Wanted: the upper shell of a toy robot's left wing, 150,000 a year. Positions in mm: x from the toy's centre plane, y back, z up.

- Root: meets the shoulder at x 35, between y 34.5 and 77.5, up to z 42.
- Shoulder's tongue: y 53 to 69, top at z 31.5, out to x 46, with a screw through it at (x 41.5, y 61) reaching z 36.1.
- Shoulder's ribs: 2.2 thick at y 53 and 69, out to x 58. Their tops lie at z 39.9 from the root to x 42.2, then fall to 34 at x 45.2 and 33.7 at the end.
- Shoulder's own screw: its head, 4.4 across, is centred at (y 41.4, z 37.8) and stands out from x 35 to x 36.9.
- A flat plate closes the shell at z 27.5. Its screws, at (68, 58) and (119, 58), reach z 33.9 and 32.2.
- All the wing's screws: 2.3 mm tapping, from below.
- Two lamp wires, 0.8 mm each, run inside from the root to x 87.
- Tip: x 145 at most.
- A child presses down with 10 N at (119, 58).

A shell open below can be pulled straight from its mould, leaves room for wires and hides every screw underneath. ABS takes knocks and the tapping screws.

The wing has 1.7 mm walls and tapers from a 41 mm chord near the root to 28 mm at x 112, with a rounded tip at x 130. Just past the shoulder's ribs, 10 N at x 119 gives 10 × 61 = 610 N mm. Even without the closing plate the section there has some 60 mm³, so the stress is about 10 MPa.

At the root the shell rises into a faceted block, up to z 42, which clears the tall ends of the ribs. Its inner end is open, for tongue, ribs, wires and the head of the shoulder's screw. That head reaches z 37.8 + 2.2 = 40, where a rim of 2 mm would leave it no clearance. So the opening's top lies at z 40.3, 0.3 mm above the head. This leaves a rim of 1.7 mm above the opening, and of 1.4 mm at the thinnest beside it, where the block's sides lean in.

Three bosses, 4.6 mm at their ends, come down from the top wall. The first stops at z 31.5 and clamps the tongue; the others reach the plate at z 27.5. The outermost pilot is only 5.2 mm deep, because the wing is thin there.

A panel raised by 0.5 mm and a sunk flap enliven the top.

The model, in FreeCAD:

```python
"""Left wing."""

import FreeCAD as App
import Part
from FreeCAD import Vector
from math import atan2, radians, sin, tan

WALL, PIN_DRAFT = 1.7, 0.6
PILOT_D = 1.84
BOSS_D = 4.6
ROOT_X = 35
WING_X = 47.5
WING_LOW = 27.5
ROOT = [(34.5, 25.7), (77.5, 25.7), (77.5, 38.5), (74, 42), (39.5, 42), (34.5, 37)]
WING = [(44, 35.3, 76.4, 36.3), (112, 43.7, 71.3, 34.1), (118, 44.7, 70.7, 33.9), (123.5, 46.7, 69.2, 33.7), (127.7, 50.3, 66, 33.3), (130, 55, 61.5, 32.7)]  # x, leading y, trailing y, top z
WING_SCREWS, TONGUE_Z = [(41.5, 61), (68, 58), (119, 58)], 29.4


def spot(axis, u, v, w):
    """The point at w along an axis and (u, v) across it."""
    return Vector(*{"x": (w, u, v), "z": (u, v, w)}[axis])


def rect(u0, u1, v0, v1):
    return [(u0, v0), (u1, v0), (u1, v1), (u0, v1)]


def corners(points):
    """Each corner of an outline (u, v, radius), with the unit ways to its two neighbours."""
    for k, p in enumerate(points):
        here = Vector(p[0], p[1], 0)
        before, after = points[k - 1], points[(k + 1) % len(points)]
        back = Vector(before[0], before[1], 0) - here
        on = Vector(after[0], after[1], 0) - here
        back.normalize()
        on.normalize()
        yield here, back, on, p[2] if len(p) > 2 else 0


def inset(points, by):
    """The outline moved inward."""
    turn = 1 if sum(a[0] * b[1] - a[1] * b[0] for a, b in zip(points, [*points[1:], points[0]])) > 0 else -1
    out = []
    for here, back, on, r in corners(points):
        first, second = Vector(back.y, -back.x, 0) * turn, Vector(-on.y, on.x, 0) * turn
        p = here + (first + second) * (by / (1 + first.dot(second)))
        out.append((p.x, p.y, r and max(r - (by if on.cross(back).z * turn > 0 else -by), 0.2)))
    return out


def outline(points, axis, at):
    """A closed wire of lines and corner arcs across an axis."""
    ends, edges = [], []
    for here, back, on, r in corners(points):
        if not r:
            a = spot(axis, here.x, here.y, at)
            ends.append((a, a, []))
            continue
        half = back.getAngle(on) / 2
        middle = back + on
        middle.normalize()
        a, b, c = (spot(axis, p.x, p.y, at) for p in (here + back * (r / tan(half)), here + middle * (r / sin(half) - r), here + on * (r / tan(half))))
        ends.append((a, c, [Part.Arc(a, b, c).toShape()]))
    for (_, leave, arc), (reach, _, _) in zip(ends, [*ends[1:], ends[0]]):
        edges += [*arc, Part.LineSegment(leave, reach).toShape()]
    return Part.Wire(edges)


def pad(points, axis, start, end, draft):
    """An outline extruded along an axis; it narrows by the draft from start to end."""
    if not draft:
        return Part.Face(outline(points, axis, start)).extrude(spot(axis, 0, 0, end - start))
    return Part.makeLoft([outline(points, axis, start), outline(inset(points, abs(end - start) * tan(radians(draft))), axis, end)], True, True)


def peg(at, d, start, end, draft=PIN_DRAFT):
    """A round boss or hole, d across at its start."""
    length = abs(end - start)
    return Part.makeCone(d / 2, d / 2 - length * tan(radians(draft)), length, Vector(at[0], at[1], start), Vector(0, 0, end - start))


def pilot(at, mouth, floor):
    """The hole in which a screw cuts its thread."""
    return peg(at, PILOT_D, mouth, floor)


def hull(points):
    """The flat sides of the convex body over some corners: each side's corners in order, and its outward normal."""
    points = [Vector(*p) for p in points]
    sides = {}
    for i, a in enumerate(points):
        for j, b in enumerate(points[:i]):
            for c in points[:j]:
                way = (b - a).cross(c - a)
                if way.Length < 1e-6:
                    continue
                way.normalize()
                if max((p - a).dot(way) for p in points) > 1e-6:
                    way = way * -1
                heights = [(p - a).dot(way) for p in points]
                if max(heights) > 1e-6:
                    continue
                key = tuple(k for k, h in enumerate(heights) if h > -1e-6)
                if key in sides:
                    continue
                flat = [points[k] for k in key]
                centre = Vector(sum(p.x for p in flat), sum(p.y for p in flat), sum(p.z for p in flat)) * (1 / len(flat))
                first = flat[0] - centre
                second = way.cross(first)
                flat.sort(key=lambda p: atan2((p - centre).dot(second), (p - centre).dot(first)))
                sides[key] = flat, way
    return list(sides.values())


def facets(points, wall, open_to):
    """The faceted body over some corners; with a wall, the room in it, which breaks through the face that looks toward open_to."""
    sides = hull(points)
    body = Part.Solid(Part.Shell([Part.Face(Part.makePolygon([*flat, flat[0]])) for flat, _ in sides]))
    if not wall:
        return body
    box = body.BoundBox
    room = Part.makeBox(box.XLength + 2, box.YLength + 2, box.ZLength + 2, Vector(box.XMin - 1, box.YMin - 1, box.ZMin - 1))
    for flat, way in sides:
        if way.dot(open_to) < 0.999:
            beyond = Part.makeBox(200, 200, 100, Vector(-100, -100, 0))
            beyond.Placement = App.Placement(flat[0] - way * wall, App.Rotation(Vector(0, 0, 1), way))
            room = room.cut(beyond)
    return room


def screw_boss(at, root, top):
    """A boss from a wall to the joint face."""
    return peg(at, BOSS_D, top, root, -PIN_DRAFT)


def aerofoil(wall):
    """The wing from root to tip, or the room inside it."""
    rows = []
    for x, front, back, top in WING[:-1] if wall else WING:
        chord, low = back - front, WING_LOW - 2 * wall
        edge, lean = min(chord / 9, 2.2), 0.03 * (WING_LOW - low)
        section = [(front - lean, low), (back + lean, low), (back - 0.3, top - chord / 80, edge), (front + min(chord / 3, 9), top, 6),
                   (front + 0.3, top - chord / 20, edge)]
        rows.append(outline(inset(section, wall), "x", x - (0.5 if wall and x > 125 else 0)))
    body = Part.makeLoft(rows[:2], True, True).fuse(Part.makeLoft(rows[1:], True, False, False, 8))
    if not wall:
        # a base under the wing, trimmed off below, leaves the joint face as one plane
        body = body.fuse(Part.makeBox(130, 90, 2, Vector(20, 10, WING_LOW - 2)))
    return body.common(pad(rect(30, x - 0.05 - (0.5 if wall else 0), 20, 90), "z", WING_LOW - 2 * wall, 45, 2))


def root_block(wall):
    corners_at = lambda x, points: [(x, y, max(z, WING_LOW)) for y, z in points]
    upright = [(y + (0.3 if y < 50 else -0.3) * (z > 30), z) for y, z in ROOT]
    return facets([(x + (z - WING_LOW) / 80, y, z) for x, y, z in corners_at(ROOT_X + 0.1, upright)] + corners_at(WING_X - 3.5,
        upright) + [(WING_X, y, WING_LOW) for y in (35, 77)] + [(WING_X - 0.3, y, z) for y, z in ((35.5, 35.5), (39.5, 38.5), (74, 38.5), (76.5, 36.5))], wall,
                  Vector(0, 0, -1))


def make_left_wing():
    """Top shell with its root block, a raised panel and a sunk flap."""
    skin = aerofoil(0)
    wing = skin.fuse(root_block(0))
    panel = pad([(WING_X - 1, 43.5), (55.5, 45.5), (56.5, 61), (WING_X - 1, 63)], "z", 33, 40, 2)
    wing = wing.fuse(skin.translated(Vector(0, 0, 0.5)).common(panel))
    flap = pad([(62, 77), (62, 64.5), (76, 64.5), (81, 61.5), (115, 60), (122.5, 70), (122.5, 77)], "z", 40, 31, 2)
    wing = wing.cut(flap.cut(skin.translated(Vector(0, 0.4, -0.45))))
    # the inner end opens to the room's full height, and so clears the head of the shoulder's screw
    wing = wing.cut([aerofoil(WALL), root_block(WALL), pad(inset([(y, z - 4 * (z < 30)) for y, z in ROOT], WALL), "x", ROOT_X, ROOT_X + 3, 0)])
    wing = wing.fuse([screw_boss(WING_SCREWS[0], 41, TONGUE_Z + 2.1), screw_boss(WING_SCREWS[1], 34.6, WING_LOW), screw_boss(WING_SCREWS[2], 33, WING_LOW)])
    wing = wing.cut([pilot(at, mouth, top) for at, mouth, top in zip(WING_SCREWS, (TONGUE_Z + 2.1, WING_LOW, WING_LOW), (39, 34.5, 32.7))])
    return wing.removeSplitter()


result = make_left_wing()
Part.show(result)
```
